In our motor's winding heads, six coils cross over six others of different phases. Something must insulate each upper coil from the two below it, at 320 V and with the winding at up to 145 °C.

Measure from the motor's axis and from the middle of an upper coil. Its head spans ±28.5° between radii of 33.5 and 47.5 mm. Its two legs, each 12° wide, come up through the parting plane between radii of 33.5 and 40.3 mm. Under the head, the lower coils fill the outer band to a radius of 48 mm, and their legs also lie between the upper coil's legs.

The insulation is slipped in from outside after winding, then potted. It must stay between radii of 30 and 49 mm, and may lift the upper head by 0.3 mm. Twelve per motor make 36,000 a year.

The shape follows from what lies under the upper coil: a band outside its legs and an island between them. One flat T-shaped piece covers both.

The band spans the coil's full 57°, from a radius of about 40.7 mm, just outside the legs, to 48.5 mm or slightly more. That is beyond the lower coils but inside the 49 mm limit. The tongue runs inward between the legs to a radius of 32.5 mm at its corners, past the coils' inner edge. It stops 0.3° short of each leg. Its sides are radial and narrow toward the axis, so the piece slides in from outside.

I use aramid paper, rated at 220 °C, 0.25 mm thick. It bears the 145 °C and keeps within the permitted lift. A flat outline without folds needs only a steel-rule die. Corners are rounded to 0.5 mm.

The model, in CadQuery:

```python
"""Phase paper."""

import math
import cadquery as cq

SLOTS = 24
SLOT_PITCH = 360 / SLOTS
LINER_T = 0.25
COIL_SPAN = 3  # slots
HEAD_INNER = 33.5
TIER_SPLIT = 40.3
LOW_TIER_R = 48


def polar(radius, angle):
    return radius * math.cos(math.radians(angle)), radius * math.sin(math.radians(angle))


LEG_ARC = 0.8 * SLOT_PITCH
COIL_ARC = COIL_SPAN * SLOT_PITCH + LEG_ARC
RIM = LOW_TIER_R + 0.5


def phase_paper_corners():
    """A band under the whole of an upper coil, with a tongue between its legs."""
    half, tongue, band = COIL_ARC / 2, COIL_ARC / 2 - LEG_ARC - 0.3, TIER_SPLIT + 0.4
    side = [polar(HEAD_INNER - 1, tongue), polar(band, tongue), polar(band, half), polar(RIM, half)]
    return [(x, -y) for x, y in side] + [(RIM / math.cos(math.radians(half)), 0)] + side[::-1]


def make_phase_paper():  # it parts a coil from the two of other phases that it crosses
    return (
        cq.Workplane("XY")
        .polyline(phase_paper_corners())
        .close()
        .extrude(LINER_T)
        .edges("|Z and (not >X)")
        .fillet(0.5)
        .edges("|Z and >X")
        .fillet(RIM - 1.5)
    )


result = make_phase_paper()
```
